The middle of our roof basket comes apart along its centre plane, y = 0. This piece is the floor and side post for one side, and the same piece must serve on both: ten a basket, 200,000 a year.

Heights are from the floor run's centre line. The post ends under a 22 mm rail centred at y = 444, z = 121.9. A 20 mm rail at y = 445, z = 1.9 touches the outside of the corner. Both are welded on, as is a 10 mm runner that crosses on top at y = 147.5, underside at z = 6.

At the centre plane a solid pin joins two of these. Its 12 mm collar is 3 mm thick and is welded to one of them, with a 9.5 mm stub inside; an 8.9 mm neck slides 39 mm into the other. Leave 1 mm free between collar and sliding tube. Bending at the joint is 9.9 N m, bumps included. The frame is coated after welding and used in all weathers.

A 12 mm tube matches the collar, and a 1.2 mm wall gives a 9.6 mm bore: 0.1 mm of play on the stub for welding, 0.7 mm on the neck for powder and scatter. With a section modulus of 100 mm³, 9.9 N m makes 99 MPa, comfortable for S235.

The collar and its free gap take 4 mm together, so each tube stops 2 mm short of the centre plane. Sharing the gap equally is what lets one piece serve both sides.

The tube is bent once, to an L. A 40 mm centre-line radius puts the outside of the bend on the lower rail. The top is notched 2 mm deep to the upper rail's curve so that the weld can run round the whole rim; the inner end stays square for the collar. Weld and pin can close the tube, so one 4 mm hole underneath, at y = 360, vents and drains it.

The model, in CadQuery:

```python
"""Half rib."""

from math import sqrt
import cadquery as cq

WIDTH = 910
RAIL_RISE = 120
UPPER_D, LOWER_D = 22, 20
UPPER_Y, LOWER_Y = (WIDTH - UPPER_D) / 2, (WIDTH - LOWER_D) / 2
COLLAR_L = 3
END_GAP = 1
DRAIN_D = 4
DRAIN_Y = 360
RIB_D = 12
RIB_R = 40
RIB_WALL = 1.2
RIB_DROP = RIB_R - sqrt((RIB_R + (RIB_D + LOWER_D) / 2) ** 2 - (RIB_R + LOWER_Y - UPPER_Y) ** 2)  # the bends lie on the lower rail
RIB_RISE = RAIL_RISE + RIB_DROP
NOTCH = 2  # so deep that the tube's whole rim meets the upper rail
RIB_TOP = RIB_RISE - UPPER_D / 2 + NOTCH

centre = (
    cq.Workplane("YZ")
    .moveTo(UPPER_Y, RIB_TOP)
    .lineTo(UPPER_Y, RIB_R)
    .tangentArcPoint((UPPER_Y - RIB_R, 0), relative=False)
    .lineTo((COLLAR_L + END_GAP) / 2, 0)
)
piece = (
    cq.Workplane("XY", origin=(0, UPPER_Y, RIB_TOP))
    .circle(RIB_D / 2)
    .circle(RIB_D / 2 - RIB_WALL)
    .sweep(centre)
)

drain = cq.Workplane("XY", origin=(0, DRAIN_Y, 0)).circle(DRAIN_D / 2).extrude(-RIB_D)
notch = (
    cq.Workplane("YZ", origin=(0, UPPER_Y, RIB_RISE))
    .circle(UPPER_D / 2)
    .extrude(RIB_D, both=True)
)

result = piece.cut(drain).cut(notch)
```
